- The ring holds a contact plate under the vent disc of a battery cell and insulates the two everywhere except at their central weld. When that weld's surroundings tear, no other path may remain.
- Datum: the underside of the disc's flat rim; depths count downward.
- Disc: flat outside 18.2 mm diameter. Inside, it is dished and meets the plate's top at 0.7 mm.
- Plate: aluminium, 22.2 mm diameter, 0.8 mm thick. Its gas holes reach out to 17.5 mm diameter.
- Gasket, fitted after the plate: a ledge at 0.7 mm, from 24.4 to 26.0 mm diameter, then a 24.4 mm bore down to 3.0 mm.
- Tabs folded under the plate reach 10.2 mm from the axis.
- Before the centre tears, the disc pulls the plate up with at most 33 N.
- The plate must not rattle or drop in vibration.
- Electrolyte, -40 to 80 °C.
- 5 million a year.

A flange sets the distance and a skirt holds the plate, in one moulding of polypropylene, which insulates, resists the electrolyte and stretches enough to snap.

The flange is 0.7 mm thick, equal to the dish's depth, so the disc's centre just meets the plate for welding. Its 19 mm bore stays clear of the dish and the gas holes, and still bears on the plate's outer 1.6 mm. At 25.2 mm across, it rests on the gasket's ledge and leaves 0.4 mm round its rim for the stub of the moulding gate.

The skirt's bead reaches 0.35 mm in under the plate. Its upper face slopes at 45 degrees and meets the plate's lower edge without play. A longer slope below leads the plate in.

Snapping in stretches the bead by 0.7 / 21.5 = 3.3%. The skirt, 0.8 mm thick, must swell for this. It has only 0.2 mm of room in the gasket, so the plate goes in first; afterwards the gasket also limits how far the skirt can open.

CAD program (CadQuery, mm):

```python
"""Spacer ring. z points up from the flange's underside, which lies 0.7 mm below the datum."""

import cadquery as cq

SPACER_D, SPACER_BORE, SPACER_T, SPACER_WALL = 25.2, 19, 0.7, 0.8
BARB, BARB_LEAD = 0.35, 0.6
PLATE_D, PLATE_T, PLAY = 22.2, 0.8, 0.1

seat, mouth = PLATE_D / 2 + PLAY, -PLATE_T - BARB - BARB_LEAD
spacer = (
    cq.Workplane("XZ")
    .polyline([(SPACER_BORE / 2, 0), (seat, 0), (seat, PLAY - PLATE_T), (PLATE_D / 2 - BARB, -PLATE_T - BARB),
               (seat, mouth), (seat + SPACER_WALL, mouth), (seat + SPACER_WALL, 0),
               (SPACER_D / 2, 0), (SPACER_D / 2, SPACER_T), (SPACER_BORE / 2, SPACER_T)])
    .close()
    .revolve(360, (0, 0, 0), (0, 1, 0))
)

result = spacer
```
